This part carries 63 A from a breaker's line terminal to its fixed contact. Measure inward from the terminal bolt's axis and down from the terminal seat. The M8 bolt is tightened to 10 N m in a pocket 23 mm wide. The contact tip, 10 × 8 mm, is brazed on 42 mm inward and 5 mm down, facing up, and is pressed with 18 N.

The arc chamber's floor is 18 mm down and runs from 16 to 52.8 mm inward, 32 mm wide. M2.5 screws from behind hold the part: two at 9 mm inward, 7.5 mm either side of the middle, and one through the floor at 34 mm. From the contact, current leaves through an arm that runs further inward. The arc must be driven back toward the bolt, into plates that start 3 mm above the tip's seat. An insulating block will be shaped to back the contact. We need 60,000 a year.

The arc has to run toward the bolt, so current must reach the contact heading that way, opposite to the arm's. A strap straight from the terminal would arrive in the arm's own direction and give no such push. I therefore fold it: down from the pad, inward along the floor, up, and back over itself to the contact. The top leg goes on 13 mm past the tip, so the arc has metal to run along under the plates.

It is copper, pierced, tapped and folded in a progressive die, then silver plated. The 2.5 mm sheet gives the M2.5 screws one diameter of thread without a collar. Inner bend radii equal the thickness. The strap is 16 mm wide. At the floor screw 13.5 × 2.5 = 34 mm² remains, or 1.9 A/mm². The pad widens to 22.6 mm round the 8.4 mm bolt hole. The legs stand 8 mm apart, which leaves room for the insulating block.

The model, in build123d:

```python
"""Line conductor.

X runs outward from the middle of the case and Y up from its rear face:
the bolt's axis is at X = 80 and the terminal seat at Y = 27.
"""

from build123d import *

SEAM = 78
SEAT = 27
FLOOR = 9
BOLT_X = 80
BOLT_HOLE = 8.4
COPPER_T, STRAP_W, PAD_W, PAD_L, PAD_END = 2.5, 16, 22.6, 22, 89
PAD_TOP, PAD_MID = SEAT + COPPER_T, SEAT + COPPER_T / 2
PAD_SCREW_X = 71
PAD_SCREW_Z = 7.5
LINE_SCREW_X = 46
LOOP_X, LOOP_H, RUNNER_END = (29, 61), 10.5, 56  # centre line of the folded conductor
LOOP_Y = FLOOR + COPPER_T / 2
LINE_PATH = [(PAD_END, PAD_MID), (LOOP_X[1], PAD_MID), (LOOP_X[1], LOOP_Y), (LOOP_X[0], LOOP_Y),
             (LOOP_X[0], LOOP_Y + LOOP_H), (RUNNER_END, LOOP_Y + LOOP_H)]
SCREW_D = 2.5
KEEP = Mode.INTERSECT


def to_rear(y):
    """Plan at height y, (X, Z), facing the rear."""
    return Plane.XZ.offset(-y)


def to_front(y):
    """Plan at height y, (X, -Z), facing up."""
    return Plane((0, y, 0), x_dir=(1, 0, 0), z_dir=(0, 1, 0))


def strip(path, thickness, radius):
    """Section of a bent strip along its centre line; radius is the inner one."""
    with BuildSketch() as section:
        with BuildLine():
            FilletPolyline(*path, radius=radius + thickness / 2)
        trace(line_width=thickness)
    return section.sketch


def terminal(path, width, side):
    """A bent copper strap that ends in a terminal pad, toward the line (side 1) or the load (-1)."""
    with BuildPart() as strap:
        with BuildSketch():
            add(strip(path, COPPER_T, COPPER_T))
        extrude(amount=PAD_W / 2, both=True)
        with BuildSketch(to_front(0)):
            with Locations((side * (PAD_END - PAD_L / 2), 0)):
                RectangleRounded(PAD_L, PAD_W, 1.5)
            Rectangle(2 * BOLT_X, width)
        extrude(amount=SEAM, mode=KEEP)
        with Locations(to_front(PAD_TOP)):
            with Locations((side * BOLT_X, 0)):
                Hole(BOLT_HOLE / 2)
            with Locations((side * PAD_SCREW_X, -PAD_SCREW_Z), (side * PAD_SCREW_X, PAD_SCREW_Z)):
                Hole(SCREW_D / 2)
    return strap.part


with BuildPart() as conductor:
    add(terminal(LINE_PATH, STRAP_W, 1))
    with Locations(to_rear(FLOOR)), Locations((LINE_SCREW_X, 0)):
        Hole(SCREW_D / 2, COPPER_T)

result = conductor.part
```
